A guide robot carries its 7.2 kg battery upright on a steel base plate, with a wall at each long side. Please design one wall that serves both sides.

Datum: the wall's face toward the battery, the plate's top, and mid-length. Two foam pads, 150 mm long and 28 mm wide, are glued to that face, 61 and 101 mm up. The plate has M4 threads 15.3 mm outward from the face, 65 mm to each side of the middle. Over the middle 60 mm the plate is cut away from 24.3 mm outward.

One of the two walls also carries a 430 g motor drive on its outer face: four M4 screws on a 120 × 88 mm pattern, centred 81 mm up.

If the robot falls on its side, one wall bears the whole battery, 71 N at 81 mm. A deck lies 164 mm above the plate; suspension parts move from 48 mm outward. Indoors; 600 a year.

Lying on its side is the hard case: 71 N × 81 mm = 5.75 N m at the foot. A plain angle in 1.9 mm DC01, 170 mm long, sees 5,750 / (170 × 1.9² / 6) = 56 MPa, which mild sheet bears without a rib. It is laser cut, bent once and zinc plated.

The foot turns outward, so the battery's side stays smooth and the screws can be reached. It ends at 24.3 mm, where the plate is cut away. Two 4.5 mm holes meet the plate's threads.

The upright is 137 mm high, enough for the drive's upper screws at 125 mm. Its four 5.4 mm holes take M4 clinch nuts, since the battery blocks any access from behind. The nuts sit above and below the pads and stand 2 mm proud, less than the foam's thickness. Both walls get these holes, so one piece, turned round, fits either side.

CAD program (FreeCAD, mm):

```python
"""Battery wall."""

import math

import FreeCAD as App
import Part
from FreeCAD import Vector

BASE_T = 7.94  # steel base plate; it keeps the centre of mass low
SHEET = 1.9  # all bent steel
BEND_R = 1.9
CLEAR = {3: 3.4, 4: 4.5, 5: 5.5, 6: 6.6}
CLINCH = {3: (4.2, 6.3, 1.5), 4: (5.4, 7.9, 2)}  # clinch nuts: hole, body, height
CASTOR_H = 61
BASE_TOP = CASTOR_H + BASE_T
BATTERY_W = 122.4
PAD_T = 7
SIDE_SQUEEZE = 0.5
SIDE_X = BATTERY_W / 2 + PAD_T - SIDE_SQUEEZE
SIDE_FOOT, SIDE_L, SIDE_H, SIDE_SCREW_X, SIDE_SCREW_Y = 92, 170, 137, 83, 65
SIDE_UNIT_Z = 150


def corners(x, y):
    return [(i * x, j * y) for i in (-1, 1) for j in (-1, 1)]


DRIVE_HOLES = corners(60, 44)


def bent(foot, height, y, radius=BEND_R, thickness=SHEET):
    """The section of bent sheet: a foot along x and a wall up z."""
    outer = radius + thickness

    def on_bend(r):
        d = outer - r * math.sqrt(0.5)
        return Vector(d, y, d)

    a = Vector(outer, y, 0)
    b = Vector(foot, y, 0)
    c = Vector(foot, y, thickness)
    d = Vector(outer, y, thickness)
    e = Vector(thickness, y, outer)
    f = Vector(thickness, y, height)
    g = Vector(0, y, height)
    h = Vector(0, y, outer)
    edges = [
        Part.LineSegment(a, b).toShape(),
        Part.LineSegment(b, c).toShape(),
        Part.LineSegment(c, d).toShape(),
        Part.Arc(d, on_bend(radius), e).toShape(),
        Part.LineSegment(e, f).toShape(),
        Part.LineSegment(f, g).toShape(),
        Part.LineSegment(g, h).toShape(),
        Part.Arc(h, on_bend(outer), a).toShape(),
    ]
    return Part.Face(Part.Wire(edges))


wall = bent(SIDE_FOOT - SIDE_X, SIDE_H, -SIDE_L / 2).extrude(Vector(0, SIDE_L, 0))
holes = [
    Part.makeCylinder(CLEAR[4] / 2, SHEET + 2, Vector(SIDE_SCREW_X - SIDE_X, s * SIDE_SCREW_Y, -1))
    for s in (-1, 1)
]
holes += [
    Part.makeCylinder(
        CLINCH[4][0] / 2, SHEET + 2, Vector(-1, y, SIDE_UNIT_Z - BASE_TOP + z), Vector(1, 0, 0)
    )
    for y, z in DRIVE_HOLES
]
wall = wall.cut(holes)

result = wall
Part.show(result)
```
